A rangehood's casing has to slip through a narrow bench opening, so nothing at its duct ports may stand out from the wall. Design the recess for one port.

The wall is 1 mm galvanised steel, and we will cut its window to suit you. In the recess sits a plate of 420 x 260 x 1 mm with 2 mm corners, on a foam gasket squeezed to 1.4 mm. Twelve M3 screws with 2.4 mm heads hold it. From the port's centre they are at x = 0, ±100 and ±200 with y = ±120, and at x = ±200 with y = 0. They need threads that last.

The duct is 200 mm round, on the centre. Moving parts pass 12 mm behind the wall's inner face. Suction is 250 Pa. We need 4,000 a year, and our presses take parts up to 500 mm.

Gasket, plate and screw heads stack up to 4.8 mm. The pan's floor lies 5 mm behind the wall's inner face, so 6 mm below its outer face, and the heads end 1.2 mm under the surface.

The pan is 1 mm galvanised steel, made in one shallow draw. Walls at 45 degrees, 10 mm corners and bend radii of 3 and 4 mm let the sheet flow without a deep-drawing tool. The mouth is 434 x 274 mm, which leaves a flat floor just larger than the plate after the slopes and radii.

A 12 mm flange all round goes behind the wall's window for spot welding. It brings the pan to 458 x 298 mm, within the press limit.

The 200 mm port and twelve 4.2 mm holes for M3 clinch nuts are cut after drawing, so the draw cannot distort them. With its nuts the pan reaches 7.5 mm behind the wall, which leaves about 4 mm to the moving parts.

The part in CadQuery (millimetres):

```python
"""Port pan. Pressed, with walls at 45 degrees. Its flange is spot welded behind a window in the casing."""

import math
import cadquery as cq

T = 1  # sheet of the wall and of the pan
FLANGE = 12
PORT_D = 200
PLATE_W, PLATE_H, PLATE_LAP = 420, 260, 20
PAN_W, PAN_H, PAN_D, PAN_R, DRAW_R = PLATE_W + 14, PLATE_H + 14, 6, 10, 3  # sinks plate and screws into the wall, so that the casing passes the bench opening
CLINCH_NUTS = {3: (4.2, 6.3, 1.5), 5: (6.4, 8.7, 2)}  # hole, body and its height
PLATE_HOLES = [(i * (PLATE_W - PLATE_LAP) / 4, j * (PLATE_H - PLATE_LAP) / 2) for i in range(-2, 3) for j in (-1, 0, 1) if j or abs(i) == 2]

deep, wall = PAN_D - T, T * math.tan(math.radians(45 / 2))


def dish(z, out):
    """Rounded block down from z, its lower part drawn in at 45 degrees."""
    return (
        cq.Workplane("XY", origin=(0, 0, z))
        .rect(PAN_W + 2 * out, PAN_H + 2 * out)
        .extrude(-PAN_D)
        .edges("|Z")
        .fillet(PAN_R + out)
        .faces("<Z")
        .chamfer(deep)
    )


def rim(z):
    """Edges of the dish at height z, without those around the flange."""
    x, y = PAN_W / 2 + T, PAN_H / 2 + T
    return cq.selectors.BoxSelector((-x, -y, z - 0.1), (x, y, z + 0.1))


pan = (
    cq.Workplane("XY")
    .rect(PAN_W + 2 * FLANGE, PAN_H + 2 * FLANGE)
    .extrude(-T)
    .edges("|Z")
    .fillet(PAN_R)
    .union(dish(0, wall))
    .cut(dish(T, 0))
)
pan = pan.edges(rim(-deep) + rim(-T)).fillet(DRAW_R)
pan = pan.edges(rim(-PAN_D) + rim(0)).fillet(DRAW_R + T)

port = cq.Workplane("XY").circle(PORT_D / 2).extrude(PAN_D, both=True)
holes = cq.Workplane("XY").pushPoints(PLATE_HOLES).circle(CLINCH_NUTS[3][0] / 2).extrude(PAN_D, both=True)

result = pan.cut(port).cut(holes)
```
